A potentiometer reads a servo's output shaft from below. This small piece links the two shafts, and any play in it becomes position error. Datum: the shoulder on the sensor's shaft, z up.

- Sensor shaft: 1.5 mm, flatted to 1.1 across, from z = 0 to 2.1. The piece stays on it.
- Output shaft: a D socket 3.0 mm across, 2.6 over its flat, from z = -0.1 to 2.3, with a countersunk mouth. Both flats face the same way.
- The output shaft is lifted off when gears are changed, so that side must slide apart.
- Torque is only the sensor's own friction. Travel is 95° each way.
- 20,000 a year; some grease.

Zero play between two rigid D shapes would need tolerances that a moulding cannot hold, so small ribs take up the difference. The body is 0.06 mm smaller than the socket. Five ribs, two on the flat and three round the back, stand 0.03 mm beyond the socket's wall and are squeezed as it goes in. They are full for 1.2 mm and then taper toward the top, so the socket starts easily.

The inner hole is 0.04 mm tight across the sensor's flat. That grip holds the piece on the sensor when the output shaft is lifted off.

Acetal is springy and slides well on steel, and a moulding gives both D forms and the ribs at no extra work. The length is 2.2 mm, 0.1 short of the socket's end, so the shafts never push on each other. A 0.3 mm chamfer on top leads it in.

CAD program (CadQuery, mm):

```python
"""Sensor coupling."""

import math
import cadquery as cq

LEAD_IN, FINE_LEAD_IN = 0.3, 0.15  # round the top, and at the hole's lower mouth
SOCKET_D = 3
SOCKET_FLAT = 2.6
POT_SHAFT_D = 1.5
POT_FLAT = 1.1
COUPLING_L = 2.2
COUPLING_PLAY = 0.06
CRUSH_R, CRUSH, CRUSH_PITCH, CRUSH_L, FLAT_GRIP = 0.3, 0.03, 1.2, 1.2, 0.04  # ribs and flat that leave the sensor no lash


def polar(r, angle):
    return r * math.cos(math.radians(angle)), r * math.sin(math.radians(angle))


def flatted(d, across):
    """A round section with a flat toward +X."""
    x = across - d / 2
    y = math.sqrt((d / 2) ** 2 - x**2)
    return cq.Workplane("XY").moveTo(x, -y).lineTo(x, y).threePointArc((-d / 2, 0), (x, -y)).close()


reach = CRUSH - CRUSH_R
ribs = [(SOCKET_FLAT - SOCKET_D / 2 + reach, side * CRUSH_PITCH / 2) for side in (-1, 1)]
ribs += [polar(SOCKET_D / 2 + reach, angle) for angle in (100, 180, 260)]

part = (
    flatted(SOCKET_D - COUPLING_PLAY, SOCKET_FLAT - COUPLING_PLAY)
    .extrude(COUPLING_L)
    .faces(">Z")
    .edges()
    .chamfer(LEAD_IN)
)

# Crush ribs, two on the flat and three round the back, which taper away toward the top
rib_top = COUPLING_L - LEAD_IN
rib = (
    cq.Workplane("XZ")
    .polyline([(0, 0), (CRUSH_R, 0), (CRUSH_R, CRUSH_L), (CRUSH_R / 2, rib_top), (0, rib_top)])
    .close()
    .revolve(360, (0, 0), (0, 1))
)
for x, y in ribs:
    part = part.union(rib.translate((x, y, 0)))

part = part.cut(flatted(POT_SHAFT_D, POT_FLAT - FLAT_GRIP).extrude(COUPLING_L))
mouth = 0.6 * POT_SHAFT_D  # takes in the hole's edges, but not the outline's
part = (
    part.faces("<Z")
    .edges(cq.selectors.BoxSelector((-mouth, -mouth, -0.1), (mouth, mouth, 0.1), boundingbox=True))
    .chamfer(FINE_LEAD_IN)
)

result = part
```
